This is the left side of an open underwater vehicle, which stands on it and is carried by it, with 300 N on each side. Measure y forward from mid-length and z up from the ground. Two decks 15 mm thick butt against the inner face. M6 screws enter the upper one at z 355.5, y ±112, 159, 206, 253 and 300, and the lower one at z 20.5, y ±26, 141, 188 and 235. A cross rod takes an M6 at (-351, 228). A lamp arm takes one at (334, 228), with a 6 mm dowel standing 7 mm proud at (334, 208). M5 threads inside take a lead clip at (246, 134) and a spare at (-232, 128). Thruster jets 105 mm wide cross the frame at 45°, at y ±108, z 205. An upright thruster draws water beside y 0, below z 370. Above the upper deck a foam float stands 1 mm inside the plate, but for a gap 168 mm long about y 0. Nothing may snag outside. Sea water; 60 a year.

The plate must be stiff, open to the jets and light in water. I rout it from 15 mm polypropylene, which floats and does not corrode; 60 a year would not pay for a mould this size.

One large window from z 42 to 331 lets both jets through. An arch of 152 mm radius about (0, 206) raises it to z 358 beside the upright thruster. Away from the arch, the rail from z 331 to 380 surrounds the upper screws.

Above the rail, three windows leave a bar 24 mm high. On its longest span, 172 mm, 300 N gives about 9 MPa. That span, over the middle window, is the handle: the float stands 1 mm behind the other two, so fingers cannot close round the bar there. All outline and window edges are rounded by 3 mm for hands and leads.

The twenty M6 holes are countersunk outside, so the heads lie flush. The dowel's hole is blind, 6.1 mm wide and 8 mm deep, and the M5 threads stop 10 mm in, so the outer face stays closed there.

CAD program (FreeCAD, mm):

```python
"""Left frame, drawn flat: x and y here are the brief's y and z; the inner face lies on z = 0, the outer on z = -15."""

import math

import FreeCAD as App
import Part
from FreeCAD import Vector

PITCH = {2: 0.4, 2.5: 0.45, 3: 0.5, 4: 0.7, 5: 0.8, 6: 1, 8: 1.25, 10: 1.5, 12: 1.75}
TAP_DRILL = {2: 1.6, 2.5: 2.05, 3: 2.5, 4: 3.3, 5: 4.2, 6: 5}
CLEAR = {2: 2.4, 2.5: 2.7, 3: 3.4, 4: 4.5, 5: 5.5, 6: 6.6, 8: 9, 10: 10.5}
SINK = 2.24  # ISO 10642 head, in thread diameters
HEIGHT = 460
PLATE = 15
EDGE_R = 3
LOWER_Z, UPPER_Z = 13, 348  # undersides of the decks
BOLT_PITCH = 47
RAIL_BOLTS = [side * (112 + k * BOLT_PITCH) for side in (-1, 1) for k in range(5)]
SKID_BOLTS = [side * y for side in (-1, 1) for y in (26, *(141 + k * BOLT_PITCH for k in range(3)))]
ROD_Y, BOW_LAMP_Y, POST_Z = -351, 334, 228
SKID, RAIL_LOW, RAIL_HIGH, HANDLE = 42, 331, 380, 436  # edges of the windows
ARCH_Z, ARCH_R, ARCH_BAND = 206, 152, 30
FRAME_OUTLINE = [(-300, 0, 40), (270, 0, 40), (318, 55, 150), (353, 230, 500), (341, 393, 15), (198, HEIGHT, 60),
                 (-288, HEIGHT, 20), (-352, 405, 20), (-372, 220, 1000), (-353, 45, 40)]
FRAME_WINDOWS = [[(-340, RAIL_HIGH, 5), (-92, RAIL_HIGH, 8), (-110, HANDLE, 8), (-278, HANDLE, 12)],
                 [(92, RAIL_HIGH, 8), (330, RAIL_HIGH, 5), (196, HANDLE, 30), (110, HANDLE, 8)],
                 [(-331, 182, 12), (-320, SKID, 12), (-156, SKID, 8)],
                 [(162, SKID, 8), (280, SKID, 40), (324, 188, 8)]]
BAY_WINDOW = [(-330, RAIL_LOW, 15), (-336, 226, 12), (-108, SKID, 20), (120, SKID, 20), (320, 222, 12), (320, RAIL_LOW, 10)]
GRIP_WINDOW = [(-86, HANDLE, 8), (-62, 366, 0), (62, 366, 0), (86, HANDLE, 8)]
AIM_HOLE = 6.1
LAMP_ARM_PIN = 20
CLIP_TAP = 10
FRAME_CLIPS = {"lamp": (246, 134, -20), "sonar": (-232, 128, 50)}
UP, DOWN = Vector(0, 0, 1), Vector(0, 0, -1)


def rounded(corners):
    """A face through corners (u, v, radius)."""
    points = [Vector(u, v, 0) for u, v, radius in corners]
    bends = []
    for i, (u, v, radius) in enumerate(corners):
        corner = points[i]
        back = (points[i - 1] - corner).normalize()
        ahead = (points[(i + 1) % len(points)] - corner).normalize()
        half = back.getAngle(ahead) / 2
        inward = (back + ahead).normalize()
        reach = radius / math.tan(half)
        middle = corner + inward * (radius / math.sin(half) - radius)
        bends.append((corner + back * reach, middle, corner + ahead * reach))
    edges = []
    for i, (start, middle, end) in enumerate(bends):
        edges.append(Part.LineSegment(bends[i - 1][2], start).toShape())
        if corners[i][2]:
            edges.append(Part.Arc(start, middle, end).toShape())
    return Part.Face(Part.Wire(edges))


def plate(corners):
    return rounded(corners).extrude(Vector(0, 0, PLATE))


def upright_edges(shape):
    return [e for e in shape.Edges if e.BoundBox.ZLength > PLATE / 2]


def drilled(place, into, diameter, depth):
    return Part.makeCylinder(diameter / 2, depth, place, into)


def drill_depth(size, depth):
    return depth + 2 * PITCH[size]


def tapped(place, into, size, depth):
    """A blind thread, and its tap drill's hole."""
    thread = drilled(place, into, size, depth)
    return thread.fuse(drilled(place, into, TAP_DRILL[size], drill_depth(size, depth))).removeSplitter()


def countersunk(place, into, size, depth):
    head = Part.makeCone(SINK * size / 2, CLEAR[size] / 2, (SINK * size - CLEAR[size]) / 2, place, into)
    return drilled(place, into, CLEAR[size], depth).fuse(head).removeSplitter()


FRAME_HOLES = [*[(y, UPPER_Z + PLATE / 2) for y in RAIL_BOLTS], *[(y, LOWER_Z + PLATE / 2) for y in SKID_BOLTS], (ROD_Y, POST_Z), (BOW_LAMP_Y, POST_Z)]
FRAME_PIN, FRAME_PIN_HOLE = (BOW_LAMP_Y, POST_Z - LAMP_ARM_PIN), 8  # a blind hole in the inner face
FRAME_CLIP_HOLES = [clip[:2] for clip in FRAME_CLIPS.values()]


def frame_blank():
    arch_centre = Vector(0, ARCH_Z, 0)

    # the hand hole over the arch
    grip = plate(GRIP_WINDOW).cut(Part.makeCylinder(ARCH_R + ARCH_BAND, PLATE, arch_centre))
    grip = grip.makeFillet(6, [e for e in upright_edges(grip) if e.CenterOfMass.y < RAIL_HIGH])

    # the arch clears the vertical thruster's wash
    bay = plate(BAY_WINDOW).fuse(Part.makeCylinder(ARCH_R, PLATE, arch_centre)).removeSplitter()
    bay = bay.makeFillet(30, [e for e in upright_edges(bay)
                              if abs(e.CenterOfMass.x) < ARCH_R and abs(e.CenterOfMass.y - RAIL_LOW) < 0.01])

    return plate(FRAME_OUTLINE).cut([plate(window) for window in FRAME_WINDOWS] + [grip, bay])


def make_right_frame():
    side = frame_blank()
    side = side.makeFillet(EDGE_R, [e for e in side.Edges if e.BoundBox.ZLength < PLATE / 2])
    holes = [countersunk(Vector(x, y, PLATE), DOWN, 6, PLATE) for x, y in FRAME_HOLES]
    holes.append(drilled(Vector(*FRAME_PIN, 0), UP, AIM_HOLE, FRAME_PIN_HOLE))
    holes += [tapped(Vector(x, y, 0), UP, 5, CLIP_TAP) for x, y in FRAME_CLIP_HOLES]
    return side.cut(holes)


result = make_right_frame().mirror(Vector(0, 0, 0), Vector(0, 0, 1))
Part.show(result)
```
